Behind each propeller of a survey drone sits a motor controller, in a nacelle that blends into the wing. This part closes the opening over it and lets the cooling air out. On one wing it faces up, on the other down.

Datum: the propeller axis, and aft from the firewall's front face.
- Opening 122 mm wide, from 19 to 117 mm aft, corner radius 5 mm.
- The outside continues the nacelle, whose radius falls from 48 to 25 mm here, and the wing beside it, which rises from 9 to 20 mm above the axis.
- A rim inside the opening seats the part 0.9 mm below the outer surface. It takes 2.2 mm screws at 55 mm to each side, 28 and 104 mm aft.
- The controller, 30 x 48 mm, is centred 53 mm aft. Air comes through the firewall.
- Removable in the field; flight at 19 m/s. 200 a year.

A round hump running into a nearly flat wing makes a double-curved part with a tight inside corner. Printed in PA12 it comes out with that corner, the slots and the screw holes ready, and 200 a year don't call for a mould.

The wall is 0.85 mm, which fills the 0.9 mm seat and leaves the surface flush. The outline is 0.5 mm smaller than the opening all round, so paint and print tolerance don't make it bind.

Air leaves by two slots, each 46 x 9 mm, 16 mm to either side of the axis. Together they open about 790 mm². They start over the middle of the controller and end behind it, so the air has to pass along it first, and where the nacelle already narrows and the pressure outside is low.

Four 2.5 mm holes near the corners clear the screws. They sit on the flat wing part, outside the hump, where a driver reaches them squarely.

The part in CadQuery (millimetres):

```python
"""Nacelle cover. x runs out along the wing from the aircraft's middle, y aft from its nose, z out through the cover.
The propeller axis is at x = 358, z = 0, and the firewall's front face at y = 469."""

from math import hypot, radians, tan
import cadquery as cq

SKIN_WALL = 0.7
SEAM = 0.5
WING_LE = 478
WING_ROOT = 134
ROOT_CHORD, TE_SWEEP, THICKNESS, TE_HALF = 412, 2, 0.1, 1.2
NACELLE_X = 358
NACELLE_ROWS = [(422, 41.5), (427, 45), (445, 48), (480, 48.5), (530, 41), (585, 25), (622, 8)]  # station, radius
NACELLE_COVER, NACELLE_CORNER, NACELLE_COVER_WALL = (122, 488, 586), 5, 0.85  # width, from, to
NACELLE_SCREWS = [(NACELLE_X + s * 55, y) for y in (497, 573) for s in (-1, 1)]
VENT_X, VENT_Y, VENT_LENGTH, VENT_WIDTH = 16, 542, 46, 9
CLEAR_22 = 2.5


def steps(a, b, count):
    return [a + (b - a) * k / count for k in range(count + 1)]


def blend(rows, s):
    """The values at station s on a smooth curve through the rows."""
    k = min(max(sum(r[0] <= s for r in rows) - 1, 0), len(rows) - 2)
    h = rows[k + 1][0] - rows[k][0]
    t = (s - rows[k][0]) / h

    def slope(i, c):
        j = min(max(i, 1), len(rows) - 2)
        (a, u), (b, v), (d, w) = ((r[0], r[c]) for r in rows[j - 1:j + 2])
        return (v - u) / (b - a) + ((w - v) / (d - b) - (v - u) / (b - a)) / (d - a) * (2 * rows[i][0] - a - b)

    return [(1 + 2 * t) * (1 - t) ** 2 * rows[k][c] + t * (1 - t) ** 2 * h * slope(k, c) + t * t * (3 - 2 * t) * rows[k + 1][c] + t * t * (t - 1) * h * slope(k + 1, c)
            for c in range(1, len(rows[0]))]


def beside(curve, k, inset):
    """The point of a plane curve at k, moved to its right."""
    (u, v), (u0, v0), (u1, v1) = curve(k), curve(k - 1e-4), curve(k + 1e-4)
    run = hypot(u1 - u0, v1 - v0)
    return u + inset * (v1 - v0) / run, v - inset * (u1 - u0) / run


def solve(f, a, b):
    rising = f(a) < 0
    for _ in range(30):
        a, b = ((a + b) / 2, b) if (f((a + b) / 2) < 0) == rising else (a, (a + b) / 2)
    return a


def peg(plane, d, start, end):
    """A cylinder on a plane's normal."""
    return cq.Workplane(plane).workplane(offset=start).circle(d / 2).extrude(end - start)


def foil_height(k, half):
    """NACA four-digit thickness at k squared of the chord, with a blunt trailing edge."""
    return 10 * half * (0.2969 * k - 0.126 * k ** 2 - 0.3516 * k ** 4 + 0.2843 * k ** 6 - 0.1036 * k ** 8) + (TE_HALF - SKIN_WALL) * k * k


def foil_point(foil, k, inset):
    """(y, height) on a section (leading edge, chord, half thickness)."""
    lead, chord, half = foil
    return beside(lambda k: (lead + SKIN_WALL + (chord - 2 * SKIN_WALL) * k * k, foil_height(k, half - SKIN_WALL)), k, inset - SKIN_WALL)


def foil_k(foil, y, inset):
    return solve(lambda k: foil_point(foil, k, inset)[0] - y, 0, 1.1)


def foil_at(foil, y, inset=0.0):
    return foil_point(foil, foil_k(foil, y, inset), inset)[1]


def wing_foil(x):
    chord = ROOT_CHORD - (x - WING_ROOT) * tan(radians(TE_SWEEP))
    return WING_LE, chord, chord * THICKNESS / 2


def foil_wire(x, inset, end):
    """Half the wing's section at x, reaching a little under its chord plane. end cuts it short."""
    foil = wing_foil(x)
    last = foil_k(foil, end, inset)
    flat = [foil_point(foil, last * k * (0.6 + 0.4 * k), inset) for k in steps(0, 1, 16)]
    under = -3 - inset / 4
    return (
        cq.Workplane("YZ", origin=(x, 0, 0))
        .spline(flat, parameters=list(range(len(flat))))
        .lineTo(flat[-1][0], under)
        .lineTo(flat[0][0], under)
        .close()
        .val()
    )


def nacelle_radius(y, inset=0.0):
    radius = blend(NACELLE_ROWS, y)[0]
    return radius - inset * hypot(1, (blend(NACELLE_ROWS, y + 0.1)[0] - radius) / 0.1)


def nacelle(inset):
    """The nacelle's body, with its profile drawn on the -z side."""
    mouth, widest, tail = NACELLE_ROWS[0][0], NACELLE_ROWS[2][0], NACELLE_ROWS[-1][0]
    points = [(nacelle_radius(y, inset), y) for y in (*steps(mouth, widest, 5)[:-1], *steps(widest, tail, 14))]
    return (
        cq.Workplane(cq.Plane(origin=(NACELLE_X, 0, 0), xDir=(0, 0, -1), normal=(1, 0, 0)))
        .spline(points)
        .lineTo(0, tail)
        .lineTo(0, mouth)
        .close()
        .revolve(360, (0, 0), (0, 1))
    )


def wing_patch(start, end, inset):
    """The wing's +z side between two stations, as far aft as y = 760."""
    return cq.Workplane(obj=cq.Solid.makeLoft([foil_wire(x, inset, 760) for x in (start, end)], True))


def on_wing(x, y):
    """A plane that touches the wing's +z side, with its normal outward."""
    foil = wing_foil(x)
    return cq.Plane(
        origin=(x, y, foil_at(foil, y)),
        xDir=(1, 0, 0),
        normal=(0, foil_at(foil, y - 0.5) - foil_at(foil, y + 0.5), 1),
    )


def nacelle_patch(inset):
    return wing_patch(NACELLE_X - 80, NACELLE_X + 80, inset).union(nacelle(inset))


width, start, end = NACELLE_COVER
cover = (
    cq.Workplane("XY", origin=(NACELLE_X, (start + end) / 2, 1))
    .rect(width - 2 * SEAM, end - start - 2 * SEAM)
    .extrude(60)
    .edges("|Z")
    .fillet(NACELLE_CORNER - SEAM)
    .intersect(nacelle_patch(0))
    .cut(nacelle_patch(NACELLE_COVER_WALL))
)

vents = (
    cq.Workplane("XY")
    .pushPoints([(NACELLE_X - VENT_X, VENT_Y), (NACELLE_X + VENT_X, VENT_Y)])
    .slot2D(VENT_LENGTH, VENT_WIDTH, 90)
    .extrude(60)
)
cover = cover.cut(vents)

for p in NACELLE_SCREWS:
    cover = cover.cut(peg(on_wing(*p), CLEAR_22, -3, 1))

result = cover
```
